- Hand lever of a valve. Datum: stem axis, heights from the body's top face; x runs along the lever.
- Hub: 28 mm across, heights 5 to 26.5, welded in. Its M8 screw enters from the side at height 17.5, with a 13 mm hexagon head.
- Trigger: 13 mm wide, hangs below on a 6 × 24 spring pin at x 106.5, height 16. Its stop horns need a flat surface at height 26.5.
- Spring: 14 mm outside, 11.4 inside, pushes up at x 170.5, height 26.5.
- Stops: fixed tabs, up to 17 mm high, meet the flanks at x 53, 10.75 mm off centre.
- Bolt heads 9.4 mm high pass beneath at x 35.
- Load: 250 N sideways at the end, also against the latch.
- Reach: at most 300 mm; hand force at most 300 N for 41 N m, gripped about 69 mm from the end.
- Damp; 20,000 a year.

An open channel holds hub, spring and trigger inside it and can be drawn from one blank. I choose S355MC in 4 mm: side load twists the channel, and its stiffness in twist grows with the cube of the thickness. It must be this cold-forming grade, as plain S355 may crack at bends of 4 mm inside.

The lever ends at 251 mm, so a hand 69 mm from the end needs 41 / 0.182 = 225 N. It is 29 mm wide, but two pairs of cheeks are pinched in to 21.5 mm. The first pair gives flat flanks for the stops. The second, 13.5 mm apart inside, guides the trigger with 0.25 mm a side and holds its pin. The cheeks run up into the top bend, so one die draws them.

The lower edge is at 11 mm over the bolt heads. A pip pressed 2 mm down into the channel centres the spring. Behind the screw's head the wall has a 9 mm notch, open below, which leaves no thin web. The pivot holes are drilled in line after welding, then the lever is painted.

CAD program (FreeCAD, mm):

```python
"""Lever."""

import FreeCAD as App
import Part
from FreeCAD import Vector
from math import asin, atan2, cos, sin, tan

EDGE_R = 1.5
LEVER_TOP, LEVER_FROM, LEVER_TO = 30.5, -28, 251
LEVER_T, LEVER_W = 4, 29  # for 250 N against the latch, which twists the open channel
LEVER_R = 2 * LEVER_T  # one thickness inside the bends
LEVER_HEAD_D, POINTER_W, WAIST_R = 36.5, 18, 8
ROOF_Z = LEVER_TOP - LEVER_T
CHEEK_Z, CHEEK_W, CHEEK_RUN = 11, 21.5, 4.5
CHEEKS = [(39, 56), (98.5, 115)]  # flats for the stop and the pivot; they run up into the top bend, so that one die draws them
LEVER_EDGE = [(LEVER_FROM, ROOF_Z), (-10, 11), (11, 11), (17.5, 15), (30, 15), (34.5, CHEEK_Z), (56, CHEEK_Z), (63, 17),
              (85.5, 17), (95, 10), (121.5, 10), (128.5, 18), (230, 18), (LEVER_TO + 1, 20)]
HUB_D, HUB_Z = 28, 5
SCREW_Z = 17.5
SCREW_NOTCH_W = 9  # behind the screw's head the wall is notched from its lower edge; the thread is in the hub
PIVOT_X, PIVOT_Z, PIVOT_D = 106.5, 16, 6
SPRING_X = 170.5
PIP_D, PIP_H = 11, 2  # centres the spring in the lever

X, Y, Z = Vector(1, 0, 0), Vector(0, 1, 0), Vector(0, 0, 1)


def edges_along(shape, axis):
    """The edges of the shape that run parallel to the axis."""
    return [e for e in shape.Edges if abs(e.tangentAt(e.FirstParameter).dot(axis)) > 0.9999]


def egg(big_x, big_d, small_x, small_d):
    """Two circles on the x axis, joined by their tangents."""
    big_r, small_r = big_d / 2, small_d / 2
    slant = asin((big_r - small_r) / (big_x - small_x))
    dx, dy = -sin(slant), cos(slant)
    a = Vector(big_x + big_r * dx, -big_r * dy, 0)
    b = Vector(big_x + big_r * dx, big_r * dy, 0)
    c = Vector(small_x + small_r * dx, small_r * dy, 0)
    d = Vector(small_x + small_r * dx, -small_r * dy, 0)
    return Part.Face(Part.Wire([
        Part.Arc(a, Vector(big_x + big_r, 0, 0), b).toShape(),
        Part.LineSegment(b, c).toShape(),
        Part.Arc(c, Vector(small_x - small_r, 0, 0), d).toShape(),
        Part.LineSegment(d, a).toShape(),
    ]))


def lever_form(inset):
    """The lever's outside (inset 0) or inside (inset LEVER_T), before it is trimmed."""
    height = LEVER_TOP - inset
    arm_w = LEVER_W - 2 * inset
    arm = egg(LEVER_TO - LEVER_W / 2, arm_w, 0, arm_w).extrude(Z * height)
    head = egg(0, LEVER_HEAD_D - 2 * inset, LEVER_FROM, POINTER_W - 2 * inset).extrude(Z * height)
    form = head.fuse(arm).removeSplitter()
    waist = [e for e in edges_along(form, Z) if 0 < e.CenterOfMass.x < HUB_D and abs(e.CenterOfMass.y) > 1]
    form = form.makeFillet(WAIST_R + inset, waist)

    flat, side, shift = CHEEK_W / 2 - inset, LEVER_W / 2 - inset, inset * tan(atan2(LEVER_W - CHEEK_W, 2 * CHEEK_RUN) / 2)
    for x0, x1 in ((x0 - shift, x1 + shift) for x0, x1 in CHEEKS):
        for way in (1, -1):
            points = [(x0, way * flat), (x1, way * flat), (x1 + CHEEK_RUN, way * side), (x0 - CHEEK_RUN, way * side)]
            outline = Part.makePolygon([Vector(x, y, 0) for x, y in points + points[:1]])
            form = form.cut(Part.Face(outline).extrude(Z * height))
    outer = [e for e in edges_along(form, Z)
             if HUB_D < e.CenterOfMass.x < SPRING_X and abs(e.CenterOfMass.y) > side - 1]
    form = form.makeFillet(LEVER_R + 1 - inset, outer)
    inner = [e for e in edges_along(form, Z)
             if HUB_D < e.CenterOfMass.x < SPRING_X and abs(e.CenterOfMass.y) < flat + 0.01]
    form = form.makeFillet(LEVER_T + inset, inner)
    top = max(form.Faces, key=lambda f: f.CenterOfMass.z)
    form = form.makeFillet(LEVER_R - inset, top.Edges)

    r = PIP_D / 2 - (LEVER_T - inset) * 0.4
    pip = Part.makeCone(r - 1.4 * PIP_H, r, PIP_H, Vector(SPRING_X, 0, height - PIP_H))
    return form.cut(pip)


side_points = LEVER_EDGE + [(LEVER_TO + 1, 2 * LEVER_TOP), (LEVER_FROM, 2 * LEVER_TOP)]
side_outline = Part.makePolygon([Vector(x, -LEVER_W, z) for x, z in side_points + side_points[:1]])
side = Part.Face(side_outline).extrude(Y * (2 * LEVER_W))
side = side.makeFillet(EDGE_R, edges_along(side, Y))

pivot = Part.makeCylinder(PIVOT_D / 2, 2 * LEVER_W, Vector(PIVOT_X, -LEVER_W, PIVOT_Z), Y)

notch_r = SCREW_NOTCH_W / 2
notch_left, notch_right = Vector(-notch_r, 0, SCREW_Z), Vector(notch_r, 0, SCREW_Z)
screw_notch = Part.Face(Part.Wire([
    Part.Arc(notch_left, Vector(0, 0, SCREW_Z + notch_r), notch_right).toShape(),
    Part.LineSegment(notch_right, Vector(notch_r, 0, HUB_Z)).toShape(),
    Part.LineSegment(Vector(notch_r, 0, HUB_Z), Vector(-notch_r, 0, HUB_Z)).toShape(),
    Part.LineSegment(Vector(-notch_r, 0, HUB_Z), notch_left).toShape(),
])).extrude(Y * -LEVER_W)

lever = lever_form(0).cut(lever_form(LEVER_T)).common(side).cut(pivot).cut(screw_notch).removeSplitter()

result = lever
Part.show(result)
```
